A light rotor tumbles inside a wire frame, on a shaft that runs between the frame's two sides. Design the bearing at each end of the shaft.

- The frame's sides are parallel mild steel wires, 2.4 mm thick, with 47.6 mm clear between them. The bearings are fixed to their inner sides, in line, and the frame is painted afterwards.
- The shaft is steel wire, 2.0 mm across and 43.9 mm long. It must stay captive, with 0.5 to 1 mm of end float and at least 3 mm of it in each bearing.
- Each bearing carries about 0.1 N, at about 0.01 m/s.
- The shaft needs at least 34 mm free in the middle.
- 100,000 a year, two to a frame.

A bearing fixed to thin steel wire is best welded on, so this is a cup of low-carbon steel. It is cold headed: one blow squares the slug, the next hollows it.

The closed end goes to the wire and gives the weld a solid floor, 1.65 mm thick. Two floors leave 47.6 - 3.3 = 44.3 mm, or 0.4 of float. The welds sink about 0.15 mm each and open it to 0.7, which leaves 0.2 below and 0.3 above for scatter in the frame. With floors of 1.5 the float would be 1.0 after welding, the upper limit, and scatter would take about half the units over.

The bore is 2.3 mm, loose enough for a shaft that is never quite in line, and 4.35 deep. With the shaft pushed fully to the other side, 3.65 mm of it is still inside. The cup is 6 long and 4.2 across, which leaves a wall of 0.95 and 35.6 mm free between the mouths.

Steel on steel is acceptable here: 0.1 N on 2 x 3.65 mm is 0.014 MPa, and a drop of oil is enough.

The part in FreeCAD (millimetres):

```python
"""Sleeve. A steel cup, welded by its closed end inside the frame. The rotor shaft is captive in its bore, and runs on a drop of oil."""

import FreeCAD as App
import Part
from FreeCAD import Vector

sleeve_d, sleeve_l, sleeve_edge = 4.2, 6, 0.2
sleeve_bore, sleeve_depth = 2.3, 4.35  # the welds open the shaft's end float from 0.4 to 0.7

sleeve = Part.makeCylinder(sleeve_d / 2, sleeve_l)
rims = [e for e in sleeve.Edges if isinstance(e.Curve, Part.Circle)]
sleeve = sleeve.makeChamfer(sleeve_edge, rims)
bore = Part.makeCylinder(sleeve_bore / 2, sleeve_depth, Vector(0, 0, sleeve_l - sleeve_depth))
sleeve = sleeve.cut(bore)

result = sleeve
Part.show(result)
```
